- Short inner link of a prosthetic knee, between the shin body and the thigh's head.
- Datum: lower pivot, with the upper one 46 mm above it.
- Pins: 9.99 mm, must not turn in the link.
- Ears at both ends stand 18 mm apart. A 1 mm thrust washer goes on each side, with a 13 mm spigot 0.7 mm long; total side float 0.2 mm.
- A steel cam, 15 mm wide, sits on the front of the lower eye, held by an M3 screw 7 mm above the datum.
- A 10 mm stop bumper meets the front 30 mm up, 1.7 kN.
- At full bend the head's floor lies behind the link, parallel, 9.5 mm from the upper axis. It must not touch, though a soft bumper in it may.
- Pull 8.4 kN when kneeling, three times that once in test.
- Sweat; 400 a year.

The pull decides this link. It is milled from 7075-T6, 15.8 mm wide, which is what ears, washers and float leave. It is then black anodised, as the bare alloy would pit in sweat beside the steel cam and pins; the bores' sizes hold after anodising.

The eyes have a radius of 9 mm, 0.5 mm less than the head's floor allows. Beside the pin they keep about 122 mm², so kneeling gives 69 MPa and the test about 207. The bores are 0.02 mm tight on the pins, so these can't fret, and each mouth has a 13 mm seat, 0.8 mm deep, for a washer.

The shank between the eyes is 12 mm thick. Its back lies 6 mm from the axis, 3.5 mm clear of the floor at full bend, so the floor never bends the link. Its flat front meets the stop bumper.

The cam's seat stands 1.5 mm ahead of the shank, which leaves more metal between the M3 hole and the pin's bore. A shallow pocket lies above it.

The model, in CadQuery:

```python
"""Rear link. The origin is the middle of the lower pivot; y points up to the upper pivot, x to the rear, and z runs along the pins."""

import math
import cadquery as cq

REAR_LINK_LENGTH = 46
FORK = 18  # between the ears
LEAD_IN = 0.4
REAR_PLAY = 0.2  # total side float: more than the knee's front pivots have, so that those alone guide the head sideways
TAP_DRILL = {3: 2.5, 4: 3.3, 5: 4.2, 6: 5}
DRILL_POINT = 140
NEEDLE_BORE = 10
WASHER_THICK = 1
WASHER_SEAT = 13
WASHER_SEAT_DEPTH = 0.8
HUB_R, SHANK_FRONT, SHANK_FILLET = 9, 6, 6
SHANK_BACK = 6  # clear of the head's fork at full flexion, so that the link is pulled and never bent
CAM_PAD, CAM_PAD_TOP, CAM_PAD_END = 7.5, 11, 15  # the cam block's seat, raised so that its screw stays clear of the eye
POCKET_AT, POCKET_LENGTH, POCKET_WIDTH, POCKET_DEPTH, POCKET_R = 17.5, 10, 11, 1.5, 2.2
PIN_PLAY = 0.01
PIN_PRESS = 0.02
CAM_SCREW = 3
CAM_SCREW_AT = 7
CAM_THREAD, CAM_DRILL = 4.5, 5.3  # depths in the rear link
REAR_WIDTH = FORK - 2 * WASHER_THICK - REAR_PLAY
PIN_D = NEEDLE_BORE - PIN_PLAY
PIN_SEAT = PIN_D - PIN_PRESS


def point_height(d):
    return d / 2 / math.tan(math.radians(DRILL_POINT / 2))


def turned(*corners):
    """A solid of revolution about z through (radius, z) corners."""
    return cq.Workplane("XZ").polyline(corners).close().revolve(360, (0, 0), (0, 1))


def tapped(size, thread, depth):
    """A blind tapped hole from z = 0 downward: the thread at its major diameter, then the tap drill."""
    core = TAP_DRILL[size]
    return turned((0, 0), (size / 2, 0), (size / 2, -thread), (core / 2, -thread), (core / 2, -depth), (0, -depth - point_height(core)))


def through_bore(d, length, lead_in=LEAD_IN):
    """A bore centred on z = 0 with a lead-in at both mouths."""
    r, end = d / 2, length / 2
    return turned((0, -end), (r + lead_in, -end), (r, lead_in - end), (r, end - lead_in), (r + lead_in, end), (0, end))


def hub_hollow(x, hub, way):
    """The fillet between a hub and the face at x, above the hub or below it: its end on the face and its end on the hub."""
    across = abs(x) + SHANK_FILLET
    along = way * math.sqrt((HUB_R + SHANK_FILLET) ** 2 - across**2)
    share = HUB_R / (HUB_R + SHANK_FILLET)
    return (x, hub + along), (math.copysign(across, x) * share, hub + along * share)


def cam_pad_hollow():
    """The point where the fillet above the cam pad meets the slope from the pad's top corner."""
    x, y = -SHANK_FRONT - SHANK_FILLET, CAM_PAD_END
    dx, dy = -CAM_PAD - x, CAM_PAD_TOP - y
    square = dx**2 + dy**2
    along = SHANK_FILLET**2 / square
    aside = SHANK_FILLET * math.sqrt(square - SHANK_FILLET**2) / square
    return x + along * dx - aside * dy, y + along * dy + aside * dx


def rear_link_outline():
    back_low, hub_back_low = hub_hollow(SHANK_BACK, 0, 1)
    back_high, hub_back_high = hub_hollow(SHANK_BACK, REAR_LINK_LENGTH, -1)
    front_high, hub_front_high = hub_hollow(-SHANK_FRONT, REAR_LINK_LENGTH, -1)
    pad_low, hub_pad = hub_hollow(-CAM_PAD, 0, 1)
    return (
        cq.Workplane("XY")
        .moveTo(*back_low)
        .lineTo(*back_high)
        .tangentArcPoint(hub_back_high, relative=False)
        .threePointArc((0, REAR_LINK_LENGTH + HUB_R), hub_front_high)
        .tangentArcPoint(front_high, relative=False)
        .lineTo(-SHANK_FRONT, CAM_PAD_END)
        .tangentArcPoint(cam_pad_hollow(), relative=False)
        .lineTo(-CAM_PAD, CAM_PAD_TOP)
        .lineTo(*pad_low)
        .tangentArcPoint(hub_pad, relative=False)
        .threePointArc((0, -HUB_R), hub_back_low)
        .tangentArcPoint(back_low, relative=False)
        .close()
    )


link = rear_link_outline().extrude(REAR_WIDTH / 2, both=True)

# Pin bores, with a seat for a thrust washer at each mouth
for y in (0, REAR_LINK_LENGTH):
    link = link.cut(through_bore(PIN_SEAT, REAR_WIDTH - 2 * WASHER_SEAT_DEPTH).translate((0, y, 0)))
    for z in (REAR_WIDTH / 2, -REAR_WIDTH / 2):
        link = link.cut(cq.Workplane("XY", origin=(0, y, z)).circle(WASHER_SEAT / 2).extrude(WASHER_SEAT_DEPTH, both=True))

# From the front: the pocket and the cam block's screw
pocket = (
    cq.Workplane("XY")
    .box(2 * POCKET_DEPTH, POCKET_LENGTH, POCKET_WIDTH)
    .edges("|X")
    .fillet(POCKET_R)
    .translate((-SHANK_FRONT, POCKET_AT, 0))
)
cam_seat = cq.Plane(origin=(-CAM_PAD, CAM_SCREW_AT, 0), xDir=(0, 1, 0), normal=(-1, 0, 0))
screw_hole = cq.Workplane(obj=tapped(CAM_SCREW, CAM_THREAD, CAM_DRILL).val().moved(cam_seat.location))
link = (
    link.cut(pocket)
    .cut(screw_hole)
    .cut(cq.Workplane(cam_seat).circle(CAM_SCREW / 2).extrude(HUB_R))
)

result = link
```
